Half of a toy robot's neck. The two halves close round a tongue at each end, and the head must then stay at any angle it is set to. Datum: lower pivot axis, with the seam as z = 0; y runs to the upper pivot. Millimetres.

1. Tongues: 3.6 thick, centred on the seam, rounded to radius 3 about pivots at y 0 and 13.5. Each has a pivot pin 3.58 across that reaches z 5.2.
2. Other half: a peg 2 across and 3 long at (−1.7, 6.75). Beside it is a hook, 2.4 wide and 1.1 thick, from x 1.3 to 2.4; its 0.3 barb points to −x and catches at z 3.25.
3. The head weighs 16 g, up to 30 from the lower pivot: 5 N mm.
4. Movement: 41 degrees at the lower pivot, 52.5 at the upper.
5. Closed by hand, without screws. 200,000 a year.

Friction has to hold 5 N mm for the toy's life without a screw to tighten, so the grip comes from a spring. Each pivot eye is 3.5 across on a land 1.5 long, and a 1 mm slit opens it at its end. The 3.58 pin spreads it by 0.08. With both halves gripping I estimate 50 N mm per pivot when new; the large margin is there for wear, which is to be tested. Beyond the land the eye is relieved to 3.6, so only a known length grips.

The inner cheeks stand at z 1.9, 0.1 clear of the tongues, so friction doesn't depend on how tightly the halves close. The waist between the pivots reaches the seam. It has a hole for the peg and a slot that lets the hook through to the hollow outside, where its barb catches.

ABS moulding suits the slit eyes. The outside is hollowed 2 deep within a 1.1 rim, and a round boss lengthens the lower eye to z 6.8; the upper eye ends at z 5.2, level with its pin.

CAD program (CadQuery, mm):

```python
"""Right neck."""

import math

import cadquery as cq

DRAFT = 1
DEEP_DRAFT = 0.6  # on deep walls, ribs and running faces
LEAD_IN = 0.3
SLIP = 0.1  # clearance where one piece only lies in another
PLAY = 0.2  # running clearance
SLIT = 1  # frees a spring
HOLE_D = 3.5  # the kit's pin hole
BLADE_T = 3.6
NECK_CHEEK = BLADE_T / 2 + SLIP
PIVOT_D = HOLE_D
PIVOT_LAND = 1.5
PIVOT_R = 3
NECK_L = 13.5
NECK_WAIST_R = 4.2
NECK_HALF_W = 5.2
NECK_BOSS_W = 6.8
NECK_PEG = (2, 3)
NECK_POCKET = 2
NECK_PEG_AT = (-1.7, NECK_L / 2)  # a peg locates the halves, and a hook beside it latches them
NECK_HOOK_AT = (1.3, NECK_L / 2)  # its barbed face
NECK_HOOK = (2.4, 1.1, 0.3)  # width at the root, thickness, barb
NECK_CATCH = NECK_HALF_W - NECK_POCKET + 0.05


def outline(z):
    return (
        cq.Workplane("XY", origin=(0, 0, z))
        .moveTo(-PIVOT_R, 0)
        .threePointArc((0, -PIVOT_R), (PIVOT_R, 0))
        .threePointArc((NECK_WAIST_R, NECK_L / 2), (PIVOT_R, NECK_L))
        .threePointArc((0, NECK_L + PIVOT_R), (-PIVOT_R, NECK_L))
        .threePointArc((-NECK_WAIST_R, NECK_L / 2), (-PIVOT_R, 0))
        .close()
    )


def pocket():
    """Its sides run 1.1 inside the outline, its ends around the pivots."""
    bulge = NECK_WAIST_R - PIVOT_R
    side_r = ((NECK_L / 2) ** 2 + bulge**2) / (2 * bulge)
    center_x = NECK_WAIST_R - side_r
    inner_r = side_r - 1.1
    # the corner where a side meets the circle around the lower pivot
    d = math.hypot(center_x, NECK_L / 2)
    angle = math.atan2(NECK_L / 2, center_x) - math.acos((PIVOT_R**2 + d**2 - inner_r**2) / (2 * PIVOT_R * d))
    x, y = PIVOT_R * math.cos(angle), PIVOT_R * math.sin(angle)
    waist = NECK_WAIST_R - 1.1
    return (
        cq.Workplane("XY", origin=(0, 0, NECK_HALF_W))
        .moveTo(x, y)
        .threePointArc((waist, NECK_L / 2), (x, NECK_L - y))
        .threePointArc((0, NECK_L - PIVOT_R), (-x, NECK_L - y))
        .threePointArc((-waist, NECK_L / 2), (-x, y))
        .threePointArc((0, PIVOT_R), (x, y))
        .close()
        .extrude(-NECK_POCKET, taper=DRAFT)
    )


def neck_half():
    """The seam is z = 0, the lower pivot the origin."""
    cheek = NECK_CHEEK
    pivots = [(0, 0), (0, NECK_L)]
    ends = [(0, -PIVOT_R), (0, NECK_L + PIVOT_R)]
    cheeks = (
        cq.Workplane("XY")
        .pushPoints(ends)
        .box(3 * NECK_WAIST_R, 4 * PIVOT_R + 1, cheek, centered=(True, True, False))
    )
    boss = (
        cq.Workplane("XY", origin=(0, 0, NECK_HALF_W))
        .circle(PIVOT_R - 0.2)
        .extrude(NECK_BOSS_W - NECK_HALF_W, taper=DRAFT)
    )
    holes = cq.Workplane("XY").pushPoints(pivots).circle(PIVOT_D / 2).extrude(NECK_BOSS_W)
    recesses = (
        cq.Workplane("XY", origin=(0, 0, cheek + PIVOT_LAND))
        .pushPoints(pivots)
        .circle((PIVOT_D + SLIP) / 2)
        .extrude(NECK_BOSS_W - cheek, taper=-DEEP_DRAFT)
    )
    # each eye is slit at its end, and grips its pin as a spring
    slits = (
        cq.Workplane("XY", origin=(0, 0, cheek))
        .pushPoints(ends)
        .rect(SLIT, 2 * PIVOT_R)
        .extrude(NECK_BOSS_W - cheek, taper=-DEEP_DRAFT)
    )
    return (
        outline(0)
        .extrude(cheek)
        .cut(cheeks)
        .union(outline(cheek).extrude(NECK_HALF_W - cheek, taper=DRAFT))
        .cut(pocket())
        .union(boss)
        .cut(holes)
        .cut(recesses)
        .cut(slits)
    )


width, thick, barb = NECK_HOOK
seam = cq.Plane(origin=(*NECK_PEG_AT, 0), xDir=(1, 0, 0), normal=(0, 0, -1))
catch = cq.Workplane("XY", origin=(*NECK_HOOK_AT, 0)).box(
    thick + barb + PLAY, width + PLAY, NECK_CATCH, centered=(False, True, False)
)
neck = (
    neck_half()
    .copyWorkplane(cq.Workplane(seam))
    .pushPoints([(0, 0)])
    .cskHole(NECK_PEG[0], NECK_PEG[0] + 2 * LEAD_IN, 90)
    .cut(catch)
)

result = neck
```
